The swinging arm of a floor robot's left drive wheel, which also houses its gears. Datum: floor under the robot's centre; x left, y rear. Places are (y, z).

- Pivot: 6 mm pin at (-66, 47), between walls at x = 158.7 and 211.3. Swing: 2 degrees up, 22 down.
- Stops: a roof at z = 117.8 above the wheel; its front edge at (-23.4, 120) when dropped.
- Axle at (0, 55) in two 22 x 7 bearings. Wheel: 110 across, x = 164 to 186.
- Gears at x = 191 to 204.3: radius 28.7 on the axle, 22.2 at (-34.4, 58), 16.6 at (-56.5, 73.5), on 3 mm pins. Motor, 27.7 across, at (-76.3, 73.5), inboard, with a 10 mm boss and M2.5 screws 8 mm above and below its axis. Cover at x = 205, with a slotted guide of its own for the outer end of the spring's roller.
- A spring pulls rearward with 29 N on a 7 mm roller, which must run from (-62, 104) to (-62, 129).
- Dropped, it presses a switch lever at (-20, 128), whose tip ends at x = 189.
- Wheel load 57 N, torque 2 N m. Dust, hair. 10,000 a year.

Gear centres, bearings and pivot all need to keep their places, so I put them in one moulding of PA6-GF30, which is stiff and creeps little. It parts on a 2.5 mm plate at x = 187.5 to 190, with the gear case on one side and the wheel's parts on the other.

A 28 mm sleeve reaches into the wheel. Its inner bearing is centred at x = 175.5, half a millimetre from the tyre's middle, so the wheel load hardly tips the axle. The pivot tube, 52 mm long, fills the space between the walls but for 0.3 mm at each end, and keeps the arm upright. Moulded bores are not true enough for either, so the pivot is drilled through at 6.1 mm and the bearing seats are bored.

A guard round the top of the wheel keeps hair out, and its crown meets the roof as the upper stop. The spring's roller runs in a 7.3 mm slot in an upright guide. The guide's rear edge is the lower stop, and a rib widens it to 6.5 mm where it meets the switch lever.

The model, in CadQuery:

```python
"""Left support."""

import math
import cadquery as cq


def toward(start, length, angle):
    return start[0] + length * math.cos(math.radians(angle)), start[1] + length * math.sin(math.radians(angle))


def slope(angle):
    return math.tan(math.radians(angle))


THIN = 2.5
DRAFT, FINE_DRAFT = 1.0, 0.6  # degrees on walls; on tall ribs and cores
RIB_ROOT = 0.9
BOSS = 6.6
PILOT = 2.3
SEAT_FIT = 0.03  # a bearing seat is bored so much under its ring
WHEEL_D = 110
AXLE, PIVOT = (0, WHEEL_D / 2), (-66, 47)
STAGES = ((0.6, 12, 54), (1.0, 11, 43), (1.0, 13, 56))  # module, pinion and wheel teeth, from the motor on: 75.8 to 1
CENTRES = [m * (small + large) / 2 for m, small, large in STAGES]
MESH_ANGLES = (180, 145, 175)  # from each wheel to its pinion
SECOND_AT = toward(AXLE, CENTRES[2], MESH_ANGLES[2])
FIRST_AT = toward(SECOND_AT, CENTRES[1], MESH_ANGLES[1])
MOTOR_AT = toward(FIRST_AT, CENTRES[0], MESH_ANGLES[0])
CASE_ROOMS = ((AXLE, 30.2), (SECOND_AT, 23.6), (FIRST_AT, 18.2), (MOTOR_AT, 12.5))
PLATE_X = 187.5
CASE_X = 190
COVER_X = 205
GEAR_X = 191
SLEEVE_X = 172
AXLE_SEATS = ((CASE_X, -7), (SLEEVE_X, 7))  # mouth and depth
CASE_SCREWS = [toward(AXLE, 33.6, 10), toward(SECOND_AT, 27, 262), toward(SECOND_AT, 27, 72), toward(MOTOR_AT, 15.9, 180)]
GUARD_R, GUARD_X = 58, 163
SLOT_Y, SLOT_Z, SLOT_W, CHEEK_W = -62, (104, 129), 7.3, 16  # the spring's roller runs up this slot as the wheel drops
TRIP_Z, TRIP_T, TRIP_W = (134, 141.5), 1.8, 4  # the rib that widens the guide's edge under the drop switch's lever
PIVOT_BORE = 6.1
WELL_X = (159, 211)


def together(*parts):
    """Several solids on one stack, to be joined or cut in one go."""
    return cq.Workplane().newObject([solid for part in parts for solid in part.solids().vals()])


def block(points, start, end):
    """An outline in y and z extruded from start to end along x."""
    return cq.Workplane("YZ", origin=(start, 0, 0)).polyline(points).close().extrude(end - start)


def post(at, diameter, start, end, draft=DRAFT):
    """A round boss or hole from start to end along x, narrowing by its draft."""
    length = abs(end - start)
    cone = cq.Solid.makeCone(diameter / 2, diameter / 2 - length * slope(draft), length)
    base = cq.Plane(origin=(start, *at), xDir=(0, 1, 0), normal=(end - start, 0, 0))
    return cq.Workplane(obj=cone.moved(cq.Location(base)))


def hole(at, diameter, start, end):
    return cq.Workplane("YZ", origin=(start, *at)).circle(diameter / 2).extrude(end - start)


def pilot(at, mouth, depth, diameter=PILOT):
    """A cored hole for a thread-forming screw; a negative depth runs downward."""
    return post(at, diameter + 0.08, mouth - math.copysign(0.1, depth), mouth + depth, 0.55)


def bearing_seat(at, diameter, mouth, depth):
    """A press seat with a lead-in chamfer; a negative depth runs downward."""
    return hole(at, diameter - SEAT_FIT, mouth, mouth + depth).union(
        post(at, diameter + 0.8, mouth, mouth + math.copysign(0.9, depth), 45))


def flare(at, diameter, level, radius, way=1):
    """The rounded root of a round wall that rises from a level, or with way -1 hangs from it; a negative radius lies inside the wall."""
    lean = math.atan2(0.09, 1.21)
    back = math.tan((math.pi / 2 - lean) / 2)
    # both ends of the fillet run out into the walls
    section = [(-0.01 - back * math.sin(lean), -0.01 + back * math.cos(lean)), (-0.1, 1.2), (-0.3, 1.2),
               (-0.3, -0.2), (1.2, -0.2), (1.2, -0.01), (-0.01 + back, -0.01)]
    points = [(way * z * abs(radius), diameter / 2 + u * radius) for u, z in section]
    return (
        cq.Workplane("XZ", origin=(level, *at))
        .polyline(points)
        .tangentArcPoint(points[0], relative=False)
        .close()
        .revolve(360, (0, 0, 0), (1, 0, 0))
    )


def cheek(start, end, above):
    """The slotted guide that stands up from the gear case; the support's also works the drop switch."""
    half, top = CHEEK_W / 2, SLOT_Z[1] + above
    plate = (
        block([(SLOT_Y - half - 6, 84), (SLOT_Y + half + 8, 84), (SLOT_Y + half, 98),
               (SLOT_Y + half, top), (SLOT_Y - half, top), (SLOT_Y - half, 98)], start, end)
        .edges("|X and (not >Z) and (not <Z)").fillet(8)
        .edges("|X").edges(">Z").edges(">Y").fillet(3)
        .edges("|X").edges(">Z").edges("<Y").fillet(6)
    )
    slot = (
        cq.Workplane("YZ", origin=(start, SLOT_Y, sum(SLOT_Z) / 2))
        .rect(SLOT_W, SLOT_Z[1] - SLOT_Z[0] + 7)
        .extrude(end - start)
        .edges("|X").fillet(3.4)
    )
    return plate.cut(slot)


def sector(inset=0.0):
    """Corners of the half round the axle that carries the guard, its straight side moved in by inset."""
    middle = toward(AXLE, inset, 110)
    return [toward(middle, 100, a) for a in (20, 80, 140, 200)]


def webs(end):
    return hole(AXLE, 2 * (GUARD_R + THIN), PLATE_X, end).intersect(block(sector(), PLATE_X, end)).union(
        together(block([PIVOT, SECOND_AT, FIRST_AT, MOTOR_AT], PLATE_X, end), cheek(PLATE_X, end, 16)))


def make_wheel_support():
    """The swinging arm: gear case, bearing sleeve, motor seat, pivot tube, wheel guard and spring guide."""
    guard_sector = (
        cq.Workplane("YZ", origin=(PLATE_X, 0, 0))
        .polyline(sector()).close()
        .workplane(offset=GUARD_X - PLATE_X)
        .polyline(sector((PLATE_X - GUARD_X) * slope(FINE_DRAFT))).close()
        .loft(ruled=True)
    )
    guard = (
        post(AXLE, 2 * (GUARD_R + THIN), PLATE_X, GUARD_X, FINE_DRAFT)
        .cut(post(AXLE, 2 * GUARD_R + 0.5, GUARD_X, PLATE_X, FINE_DRAFT))
        .union(flare(AXLE, 2 * GUARD_R, PLATE_X, -THIN / 2, -1))
        .intersect(guard_sector)
    )

    rooms = [post(at, 2 * radius + 0.2, COVER_X, CASE_X, FINE_DRAFT).edges("<X").fillet(RIB_ROOT) for at, radius in CASE_ROOMS]
    case_webs = webs(COVER_X)
    case_roots = [flare(at, 2 * radius + 4.2, CASE_X, RIB_ROOT).intersect(case_webs) for at, radius in CASE_ROOMS]
    first, *others = [post(at, 2 * (radius + 2.1), CASE_X, COVER_X, FINE_DRAFT) for at, radius in CASE_ROOMS]
    case = (
        first.union(together(*others))
        .union(together(*[post(at, BOSS, CASE_X, COVER_X, FINE_DRAFT) for at in CASE_SCREWS], *case_roots))
        .cut(together(*rooms))
    )

    trip_height, trip_inset = TRIP_Z[1] - TRIP_Z[0], TRIP_W * slope(DRAFT)
    trip = (
        cq.Workplane("YZ", origin=(PLATE_X, SLOT_Y + CHEEK_W / 2 - TRIP_T / 2, sum(TRIP_Z) / 2))
        .rect(TRIP_T, trip_height)
        .workplane(offset=-TRIP_W)
        .rect(TRIP_T - 2 * trip_inset, trip_height - 2 * trip_inset)
        .loft(ruled=True)
    )

    plate = hole(MOTOR_AT, 31, PLATE_X, CASE_X).union(together(
        *[hole(at, 2 * (radius + 2.2), PLATE_X, CASE_X) for at, radius in CASE_ROOMS],
        webs(CASE_X),
        *[hole(at, BOSS + 0.6, PLATE_X, CASE_X) for at in CASE_SCREWS],
        hole(PIVOT, 13.6 + 2 * RIB_ROOT, PLATE_X, CASE_X),
    ))

    return (
        plate
        .union(case)
        .union(together(
            guard,
            post(AXLE, 28, PLATE_X, SLEEVE_X),
            post(PIVOT, 13, PLATE_X, WELL_X[0], FINE_DRAFT),
            post(PIVOT, 11.4, CASE_X, WELL_X[1], FINE_DRAFT),
            *[post(at, 7, CASE_X, GEAR_X - 0.1) for at in (FIRST_AT, SECOND_AT)],
        ))
        .union(together(
            flare(AXLE, 28, PLATE_X, THIN / 2, -1),
            flare(PIVOT, 13, PLATE_X, RIB_ROOT, -1),
            flare(PIVOT, 11.4, CASE_X, THIN / 2),
        ))
        .union(trip)
        .cut(together(
            *[bearing_seat(AXLE, 22, mouth, depth) for mouth, depth in AXLE_SEATS],
            post(AXLE, 19, CASE_X, SLEEVE_X),
            hole(PIVOT, PIVOT_BORE, *WELL_X),
            hole(MOTOR_AT, 10.1, PLATE_X, CASE_X),
            *[hole(toward(MOTOR_AT, 8, a), 2.8, PLATE_X, CASE_X) for a in (90, 270)],
            *[hole(at, 2.97, PLATE_X + 1, GEAR_X) for at in (FIRST_AT, SECOND_AT)],
            *[pilot(at, COVER_X, -14) for at in CASE_SCREWS],
        ))
    )


result = make_wheel_support()
```
